A learner fits and removes the wheels of a small indoor robot with one hand tool, and this visible cap is what holds each wheel on. Measured from the wheel's flat outer face, the hub has a 6 mm bore; inside it, 1.2 mm down, is the end of the drive spigot with an M3 thread 8 mm deep. Turning rollers leave a free circle of 16 mm round the axle, the cap may stand up to 5 mm out, it is tightened to 0.3 N m, and production is 1,500 a year.

A separate screw and washer would be two loose pieces, so I turn cap and M3 shank as one.

Tightening to 0.3 N m pulls with about 0.3 / (0.2 × 0.003) = 500 N. If the whole torque also twists the thread's core, it sees roughly 220 MPa. That leaves 6061 little in hand, so the cap is 7075-T6, which yields at about twice that stress.

The head is 11 mm across. It bears on a ring 2.5 mm wide round the 6 mm bore and stays 2.5 mm clear of the rollers. The shank is 7 mm long, so 5.8 mm enters the spigot. Its first millimetre is left without thread, and that run-out lies in the 1.2 mm gap above the spigot. The cap alone holds the wheel on, and with a plain thread it could work loose as the wheel starts and reverses, so the M3 thread gets a nylon locking patch. The patch is 3 mm long and starts 1 mm from the tip: it lies within the 5.8 mm that enters the spigot, and the thread still starts by hand. Its drag uses up part of the 0.3 N m, so the pull stays below the 500 N above, and the stress below 220 MPa. The nylon wears each time the wheel comes off; a cap that fingers alone can screw right down must be replaced.

A 4 mm hexagon socket, 2 mm deep, is broached into the 3.5 mm head. That is a large key for an M3 thread, and it is hard to round out in a classroom.

The model, in build123d:

```python
"""Hub cap."""

import math
from build123d import *

UP = (Align.CENTER, Align.CENTER, Align.MIN)
DOWN = (Align.CENTER, Align.CENTER, Align.MAX)
LEAD_IN = 0.3
DRILL_POINT = math.tan(math.radians(20))  # of a 140 degree drill, for each mm of radius
CAP_D, CAP_T, CAP_EDGE, CAP_KEY, CAP_KEY_DEEP = 11, 3.5, 0.5, 4, 2
CAP_SHANK_L = 7  # M3, with a nylon locking patch, which is not drawn

with BuildPart() as cap:
    Cylinder(CAP_D / 2, CAP_T, align=UP)
    chamfer(cap.faces().sort_by(Axis.Z)[-1].edges(), CAP_EDGE)
    Cylinder(3 / 2, CAP_SHANK_L, align=DOWN)
    chamfer(cap.faces().sort_by(Axis.Z)[0].edges(), LEAD_IN)
    with BuildSketch(Plane.XY.offset(CAP_T)):
        RegularPolygon(CAP_KEY / 2, 6, major_radius=False)
    extrude(amount=-CAP_KEY_DEEP, mode=Mode.SUBTRACT)
    with Locations((0, 0, CAP_T - CAP_KEY_DEEP)):
        Cone(0, CAP_KEY / 2, DRILL_POINT * CAP_KEY / 2, align=DOWN, mode=Mode.SUBTRACT)

result = cap.part
```
